At the end of each arm of a spraying drone, a motor and its controller sit on a round tube. Two opposite halves hold them; this is the left one. x runs outward along the tube, zero under the motor; y is left and z is up from the tube's axis.

- Tube: 40 mm, ending at x = 0.
- Motor foot: 42 mm wide, x = ±28, z = 27 to 58, with M6 threads in its side at x = ±22, z = 35.
- Controller: 50 mm wide, x = −199 to −62, above the tube, with M3 threads in its side at x = −152 and −93, z = 27.
- An M5 bolt crosses tube and halves at x = −93, z = 0.
- An end bumper fits at x = 44, with an M3 screw at y = 9, z = 8.
- On one of the rear arms a bracket fits at y = 27, with M4 screws at x = −33 and −3, z = −14.
- On both rear arms a 10 mm hose and a 3 mm lead come out of the tube's end and turn down, at x = 8 and x = 3. On every arm a 1.6 mm lamp lead runs from the controller through the motor foot to the bumper, at y = 0, z = 34.5.
- Load: 285 N of lift and 13.8 N m about the vertical.
- Spray and hosing. 20,000 a year.

One half shell has to grip a tube, hold a motor and carry a controller, so I cast it in A380 and let the die form nearly every feature.

It bears on the tube from x = −17 back to x = −205. Over that length the motor's 13.8 N m becomes a couple of only 73 N. The half stops 0.25 mm short of the middle plane, so two M3 clamp screws close the pair on the tube and not on each other. The M5 bolt keeps it from turning or sliding.

Round the motor the shell is a box with 2.5 mm walls. Thick bosses back the M6 screws, and a rib inside bears on the tube. Behind, a low tray wall reaches up beside the controller to its side screws.

Notches in the parting face let the motor foot, a hose and a lamp lead through. Clearance holes are cast; only the threads for bracket and bumper are drilled and tapped. Every seat gets the bracket threads, so front and rear arms share one part.

CAD program (CadQuery, mm):

```python
"""Motor seat left."""

import math
import cadquery as cq

DRAFT = 1
SHUT_OFF = 3.5
WALL = 2.5
PITCH = {3: 0.5, 4: 0.7}
Z = cq.Vector(0, 0, 1)


def slope(angle):
    return math.tan(math.radians(angle))


def rect(u0, u1, v0, v1, r=0):
    return [(u0, v0, r), (u1, v0, r), (u1, v1, r), (u0, v1, r)]


TUBE_D = 40
CROSS_BOLT_X = -93
SEAT_GAP, SEAT_HALF, SEAT_END, SEAT_TAIL = 0.25, 27, 44, -205
SEAT_COLLAR_R, SEAT_COLLAR_X = 24, -188
SEAT_BOX = [(-58, -23.5, 4), (23, -23.5, 4), (29, -41, 4), (SEAT_END, -41, 4), (SEAT_END, 47, 4), (-33, 47, 8), (-45, 28, 4), (-58, 28, 4)]
MOTOR_SCREWS = [(22, 35), (-22, 35)]
CLAMP_SCREWS, CLAMP_HALF = [(-182, -26.5), (-46, -27.5)], 6
CONTROLLER_SCREWS, TRAY_HALF = [(-152, 27), (-93, 27)], 27.5
BRACKET_SCREWS = [(-33, -14), (-3, -14)]
BUMPER_SCREWS = [(9, 8), (-9, 8)]
CROSS_BOLT_HALF = 25
SEAT_NOTCHES = [(rect(-30, 30, 42.4, 50), 21.2), (rect(-1, 21, -26, -19), 8), (rect(-46, -33, 32, 42), 4), (rect(40, 46, 30.5, 38.5), 4)]  # foot, hose, lamp lead
# tapped holes: at, along, d, depth
SEAT_HOLES = [*(((x, SEAT_HALF, z), (0, -1, 0), 4, 8.5) for x, z in BRACKET_SCREWS), ((SEAT_END, *BUMPER_SCREWS[0]), (-1, 0, 0), 3, 9)]
MOTOR_Z = 58
FOOT, FOOT_Z = rect(-28.4, 28.4, -21, 21, 2), 27


def outline(workplane, points, grow=0):
    """A wire through (u, v) or (u, v, corner radius), offset outward by grow."""
    spots = [cq.Vector(p[0], p[1], 0) for p in points]
    hand = math.copysign(1, sum(a.cross(b).z for a, b in zip(spots, spots[1:] + spots[:1])))
    bends = []
    for k, spot in enumerate(spots):
        come = (spot - spots[k - 1]).normalized()
        go = (spots[(k + 1) % len(spots)] - spot).normalized()
        turn = hand * math.atan2(come.cross(go).z, come.dot(go))
        out = (come + go).normalized().cross(Z) * hand
        corner = spot + out * (grow / math.cos(turn / 2))
        if len(points[k]) > 2 and points[k][2]:
            r = points[k][2] + grow * math.copysign(1, turn)
            leg, rise = r * abs(math.tan(turn / 2)), math.copysign(r / math.cos(turn / 2) - r, turn)
            bend = [corner - come * leg, corner - out * rise, corner + go * leg]
        else:
            bend = [corner]
        bends.append([(p.x, p.y) for p in bend])
    path = workplane.moveTo(*bends[0][0])
    for k, bend in enumerate(bends):
        if k:
            path = path.lineTo(*bend[0])
        if len(bend) > 1:
            path = path.threePointArc(bend[1], bend[2])
    return path.close().val()


def prism(points, start, end, draft=DRAFT, along="y", grow=0):
    """A drafted extrusion of an outline, full size at start."""
    wires = []
    for w in (start, end):
        if along == "y":
            workplane = cq.Workplane("XZ", origin=(0, w, 0))
        else:
            workplane = cq.Workplane("XY", origin=(0, 0, w))
        wires.append(outline(workplane, points, grow - abs(w - start) * slope(draft)))
    return cq.Workplane(obj=cq.Solid.makeLoft(wires, True))


def bosses(places, d, start, end, draft):
    """A drafted round boss along y at each place."""
    height = abs(end - start)
    direction = cq.Vector(0, math.copysign(1, end - start), 0)
    return cq.Workplane("XY").newObject([
        cq.Solid.makeCone(d / 2, d / 2 - height * slope(draft), height, cq.Vector(x, start, z), direction)
        for x, z in places
    ])


def tapped(at, along, d, depth):
    """A tapped hole, with the drill's point."""
    drill_d, drill_depth = round(d - PITCH[d], 2), depth + 2 * PITCH[d]
    return (
        cq.Workplane(cq.Plane(origin=at, xDir=along, normal=(0, 0, 1)))
        .polyline([
            (0, 0), (0, d / 2), (depth, d / 2), (depth, drill_d / 2),
            (drill_depth, drill_d / 2), (drill_depth + 0.3 * drill_d, 0),
        ])
        .close()
        .revolve(360, (0, 0, 0), (1, 0, 0))
    )


def motor_seat_casting():
    """The left half."""
    seat = (
        cq.Workplane("XY")
        .polyline([
            (SEAT_TAIL - 0.8, 0), (SEAT_TAIL, SEAT_COLLAR_R), (SEAT_COLLAR_X - 0.5, SEAT_COLLAR_R),
            (SEAT_COLLAR_X, 23), (-56, 23), (-56, 0),
        ])
        .close()
        .revolve(360, (0, 0, 0), (1, 0, 0))
        .intersect(cq.Workplane("XZ", origin=(0, SEAT_GAP, 0)).rect(500, 100).extrude(-50))
    )
    seat = seat.union(prism(SEAT_BOX, SEAT_GAP, SEAT_HALF).faces(">Y").edges().fillet(2.5))
    tray = [(SEAT_TAIL - 1, 9, 3), (-54, 9, 3), (-54, 25, 2)]
    for x, z in reversed(CONTROLLER_SCREWS):
        tray += [(x + 8, 25, 2), (x + 4, z + 5, 3), (x - 4, z + 5, 3), (x - 8, 25, 2)]
    seat = (
        seat.union(prism([*tray, (SEAT_TAIL - 1, 25, 2)], SEAT_GAP, TRAY_HALF))
        .union(prism(rect(-46, 40, -5, 21, 3), SEAT_HALF - 1, SEAT_HALF + 1.2, 25))  # stiffening band
        .union(prism(rect(-172, -64, 10.5, 14, 1), TRAY_HALF - 0.5, TRAY_HALF + 1.2, 15))  # rib along the tray
        .cut(prism(SEAT_BOX, 0, SEAT_HALF - WALL, 2, grow=-WALL))
        .cut(prism(rect(-201, -60, 11.5, 40, 1.5), 0, 25, 2))
        .union(prism(rect(-21, -17, -22, 24), SEAT_HALF - 2, SEAT_GAP, 1.5))  # rib round the tube
        .union(bosses(MOTOR_SCREWS, 14, SEAT_HALF - 2, 20.3, 3))
        .union(bosses(BRACKET_SCREWS, 9, SEAT_HALF - 2, 20, 3))
        .union(prism(rect(37, SEAT_END - 1, 4, 12, 1), SEAT_HALF - 2, SEAT_GAP, 1.5))
        .union(bosses([(CROSS_BOLT_X, 0)], 13, 18, CROSS_BOLT_HALF, 3))
    )
    for x, z in CLAMP_SCREWS:
        lug = [(x - 5, -21), (x - 4, z - 4, 3), (x + 4, z - 4, 3), (x + 5, -21)]
        seat = seat.union(prism(lug, SEAT_GAP, CLAMP_HALF, 2))
    tube = cq.Workplane("YZ", origin=(SEAT_TAIL - 3, 0, 0)).circle(TUBE_D / 2).extrude(0.5 - (SEAT_TAIL - 3))
    seat = seat.cut(tube).cut(prism(FOOT, MOTOR_Z, FOOT_Z - 1, along="z"))
    for notch, depth in SEAT_NOTCHES:
        seat = seat.cut(prism(notch, 0, depth, SHUT_OFF))
    return (
        seat.cut(bosses(MOTOR_SCREWS, 7.2, SEAT_HALF, 18, 2))
        .cut(bosses(CLAMP_SCREWS, 3.8, CLAMP_HALF, 0, 2))
        .cut(bosses(CONTROLLER_SCREWS, 3.6, TRAY_HALF, 24, 2))
        .cut(bosses([(CROSS_BOLT_X, 0)], 5.7, CROSS_BOLT_HALF, 18, 2))
    )


def make_motor_seat_left():
    seat = motor_seat_casting()
    for hole in SEAT_HOLES:
        seat = seat.cut(tapped(*hole))
    return seat


result = make_motor_seat_left()
```
